After a breaker trips, a light spring must turn its latch back under the catch. The latch pivots on a carrier, and all places are measured from that pivot.

- The spring sits round the latch's hub, 3.7 mm in diameter, with 1.9 mm of room along the axis.
- It acts between two posts: one on the carrier, 2.3 mm in diameter, 7.2 mm from the pivot; and one on the latch, 3.7 mm in diameter, 7.7 mm from the pivot and 148° further round.
- It drives the posts apart, so that the 148° would grow. Tripping brings them 6° closer.
- Torque between 1 and 2 Nmm throughout: enough to reset the unloaded latch, little for the release to overcome.
- It must not slip off the posts.
- Quantity: 1,500,000 a year.

The latch turns about a hub with a post on either side, so a torsion spring fits with no extra seats. It is coiled from 0.3 mm spring steel wire, at 4.6 mm mean diameter. That leaves 0.3 mm round the hub, so the coils do not bind as they wind up.

There are about 3.3 turns at 0.38 mm pitch, 1.5 mm long in the 1.9 mm room. Counting the legs as a further 0.3 turn, the rate is 206,000 x 0.3⁴ / (64 x 4.6 x 3.6) = 1.6 Nmm per radian. Fitting winds the spring up by 45°, which gives 1.2 Nmm; 6° more at tripping makes 1.4 Nmm. The wire then sees about 530 MPa in bending, moderate for spring wire this thin.

The straight legs run 0.4 mm past the points where they touch the posts, so they stay on.

The part in build123d (millimetres):

```python
"""Latch spring, drawn as fitted: free, it has 45° less of coil.

Its axis is the pivot's; turned about Z by the start angle, its legs meet the posts as placed here.
"""

from math import acos, atan2, degrees
from build123d import *

PEG_R = 1.2
ARM_AT = Vector(8.3, -5)
REST_AT = ARM_AT + (-4.7, -PEG_R)  # the carrier's post, for the spring's first leg
COUPLER_AT = Vector(7.7, 0).rotate(Axis.Z, 88)
COUPLER_BOSS_R = 1.9


def heading(v):
    return degrees(atan2(v.Y, v.X))


def torsion(wire, r, coils, preload, overhang, first, second):
    """Sizes of a left-hand torsion spring whose legs lie against two posts, each (place, radius), and overhang them."""
    (lean_a, leg_a), (lean_b, leg_b) = [
        (degrees(acos((r + wire / 2 + post) / at.length)), (at.length**2 - (r + wire / 2 + post) ** 2) ** 0.5 + overhang)
        for at, post in (first, second)]
    start = heading(first[0]) - lean_a
    turns = coils + (start - heading(second[0]) - lean_b) % 360 / 360
    return dict(wire=wire, r=r, pitch=wire + 0.08, turns=turns, start=start, legs=(leg_a, leg_b), preload=preload)


LATCH_SPRING = torsion(0.3, 2.3, 3, 45, 0.4, (REST_AT, PEG_R - 0.05), (COUPLER_AT, COUPLER_BOSS_R - 0.05))


def wound(wire, r, pitch, turns, legs, **_):
    """Left-hand coils with two straight legs."""
    with BuildPart() as part:
        first, last = Plane.XZ, Plane(Location((0, 0, pitch * turns), (0, 0, -360 * turns)) * Plane.XZ.location)
        with BuildSketch(first), Locations((r, 0)):
            Circle(wire / 2)
        arcs = round(2 * turns)
        arc = sweep(path=Edge.make_helix(pitch, pitch * turns / arcs, r, lefthand=True), is_frenet=True, mode=Mode.PRIVATE)
        add([Pos(Z=pitch * turns * i / arcs) * Rot(Z=-360 * turns * i / arcs) * arc for i in range(arcs)])
        for plane, length in ((first, -legs[0]), (last, legs[1])):
            with BuildSketch(plane), Locations((r, 0)):
                Circle(wire / 2)
            extrude(amount=length)
    return part.part


result = wound(**LATCH_SPRING)
```
